- Carries an aluminium pump rotor at 72,000 rpm, with both bearings on one side of its hub.
- Datum: the front bearing's face toward the rotor; plus runs away from it.
- The hub's 10 mm bore (H5) runs from −28 to −4, behind a 20 mm well 12 deep. Its mouth in the well has a 1 mm chamfer, which must not trap gas, as the rotor runs in vacuum. Full speed opens the bore by 0.009 to 0.016 mm, and 100 °C by another 0.010. The hub is never taken off.
- Front bearing: 8 mm bore, 0 to 5. Rear bearing: 5 mm bore, 56.5 to 61.5. Both must slide off by hand at service.
- A separate sleeve fills the space between them; its 8 mm bore narrows to 5.2 at 54.
- An M5 nut, 4.7 high, clamps rings and sleeve at 2 Nm. The shaft needs a hold against it from the rotor's side.
- The end wall stands at 70.
- 1,500 a year.

Bearings that slide on and off call for hard, ground journals. Stainless 420 hardens to 50 HRC and needs no plating. It is turned, the journals are induction hardened and ground, and the thread stays soft.

The hub seat is 10.04 mm, giving at least 0.026 mm of interference. Speed and heat can use all of that at the hub's thickest section; where it grows least, 0.007 mm remains. A 14 mm head, 3 mm thick, stops against the hub, and two flats 11 mm apart take a spanner in the well.

The journals are 7.995 and 4.995 mm. The step between them lies at 52.5, 1.5 mm short of the sleeve's narrow end, so the nut clamps the sleeve and not the step. The thread relief is 3.8 mm: 2 kN over 11.3 mm² is 176 MPa. The tail ends at 67.5, 2.5 mm before the wall.

The part in CadQuery (millimetres):

```python
"""Shaft. z = 0 is the head's outer face, at -31 from the brief's datum; z runs the same way, away from the rotor."""

from math import radians, tan
import cadquery as cq

LEAD_IN = 0.5
BASE_Z = 74
FLOOR = 22
MOTOR_SEAT = 34.5
ROTOR_Z = 18
HUB_BORE = 10
HUB_START = 12
CARRIER_L = 40
CARRIER_LIP = 2
FRONT_BEARING_Z = BASE_Z + FLOOR - CARRIER_L + CARRIER_LIP
MAGNET_L = 12
CORE_L = 10
CORE_Z = BASE_Z + MOTOR_SEAT - CORE_L
MAGNET_Z = CORE_Z - (MAGNET_L - CORE_L) / 2
HEAD_D, HEAD_T, HEAD_FLATS, SHAFT_L, CENTRE_HOLE = 14, 3, 11, 98.5, 1.7
SHRINK = 0.04  # 0.026 at the least; full speed takes 0.009 to 0.016 of it, and a rotor at 100 C another 0.01
SLIDE = 0.005  # off the journals, so that the inner rings slide on by hand
FRONT_JOURNAL = 8
REAR_JOURNAL = 5
REAR_RELIEF = (3.8, 91.3, 92.5)
SHAFT_Z = ROTOR_Z + HUB_START - HEAD_T
SHAFT_STEPS = [  # diameter, where it ends
    (HEAD_D, HEAD_T), (HUB_BORE + SHRINK, FRONT_BEARING_Z - SHAFT_Z), (FRONT_JOURNAL - SLIDE, MAGNET_Z + MAGNET_L + 1 - SHAFT_Z),
    (REAR_JOURNAL - SLIDE, SHAFT_L)]


def boss(d, z0, z1):
    """A cylinder on the z axis, between two heights."""
    return cq.Workplane("XY", origin=(0, 0, z0)).circle(d / 2).extrude(z1 - z0)


def groove(mouth_d, root_d, z0, z1):
    return cq.Workplane("XY", origin=(0, 0, z0)).circle(mouth_d / 2).circle(root_d / 2).extrude(z1 - z0)


def centre_hole(z, direction):
    return cq.Workplane(obj=cq.Solid.makeCone(
        CENTRE_HOLE * tan(radians(30)), 0, CENTRE_HOLE, cq.Vector(0, 0, z), cq.Vector(0, 0, direction)))


# the flats hold the shaft against its nut, and vent the hub's mouth
flats = cq.Workplane("XY").box(HEAD_FLATS, 2 * HEAD_D, HEAD_T, centered=(True, True, False))
head = boss(HEAD_D, 0, HEAD_T).faces("<Z").edges().chamfer(LEAD_IN).intersect(flats)

hub_d, hub_end = SHAFT_STEPS[1]
shaft = head.union(boss(hub_d, 0, hub_end))
for d, end in SHAFT_STEPS[2:]:
    shaft = shaft.union(boss(d, 0, end).faces(">Z").edges().chamfer(LEAD_IN))

shaft = (
    shaft
    .cut(groove(HEAD_D, *REAR_RELIEF))
    .cut(centre_hole(0, 1))
    .cut(centre_hole(SHAFT_L, -1))
)

result = shaft
```
